A pipetting robot finds its well plates and tip racks by position alone, so each needs a seat that repeats when staff set labware down by hand. The labware's foot is 127.76 x 85.48 mm with rounded corners, its underside must sit 51 mm above the deck's cover, and the robot may press down on it with 180 N; the deck offers M5 threads at ±49 mm across and ±70 mm along from the seat's centre, under a 1 mm cover. Seats stand at 145 x 175 mm pitch and are wiped daily with alcohol disinfectant, and 100 are needed a year.

Acetal suits a seat that labware slides into: it is smooth, takes wiping and mills cleanly. A hundred a year does not pay for a mould, so each is milled from a 118 x 160 x 56 mm block.

The pocket is 86 x 128.3 mm and 5 mm deep, which puts its floor at the required 51 mm. Clearance is about 0.26 mm a side, enough to drop a plate in by hand and still hit the wells. A 6 mm relief in each corner means the labware locates on its straight sides, whatever its corner radius. A 1 mm chamfer round the top leads it in.

Four M5 screws sit in counterbores 6 mm deep, with their heads below the top. About 2.5 mm of material remains between each counterbore and the corner relief.

The part in FreeCAD (millimetres):

```python
"""Nest."""

import FreeCAD as App
import Part
from FreeCAD import Vector

NEST, NEST_POCKET, NEST_SCREWS, NEST_SINK, NEST_RELIEF = (118, 160, 56), (86, 128.3, 5), (49, 70), 6, 6
CLEAR = {2.5: 2.9, 3: 3.4, 4: 4.5, 5: 5.5, 6: 6.6, 8: 9, 10: 11}


def corners(dx, dy):
    return [(a * dx, b * dy) for a in (-1, 1) for b in (-1, 1)]


def centred(w, h, depth, r, z=0):
    """A block centred on the Z axis, with its upright edges rounded."""
    box = Part.makeBox(w, h, depth, Vector(-w / 2, -h / 2, z))
    upright = [e for e in box.Edges if abs(e.tangentAt(e.FirstParameter).z) > 0.9]
    return box.makeFillet(r, upright)


def holes(d, spots, z, depth):
    return [Part.makeCylinder(d / 2, depth, Vector(x, y, z - depth)) for x, y in spots]


NEST_HOLES = holes(CLEAR[5], corners(*NEST_SCREWS), NEST[2], NEST[2]) + holes(10, corners(*NEST_SCREWS), NEST[2], NEST_SINK)
NEST_RELIEFS = holes(NEST_RELIEF, corners(*(v / 2 - NEST_RELIEF / 4 for v in NEST_POCKET[:2])), NEST[2], NEST_POCKET[2])  # they clear a corner of any radius

h = NEST[2]
outside = centred(*NEST, 5)
pocket = centred(*NEST_POCKET, 3.1, h - NEST_POCKET[2])
part = outside.cut(pocket)
part = part.makeChamfer(1, [e for e in part.Edges if e.CenterOfMass.z > h - 1e-3])
for hole in NEST_HOLES + NEST_RELIEFS:
    part = part.cut(hole)

result = part.removeSplitter()
Part.show(result)
```
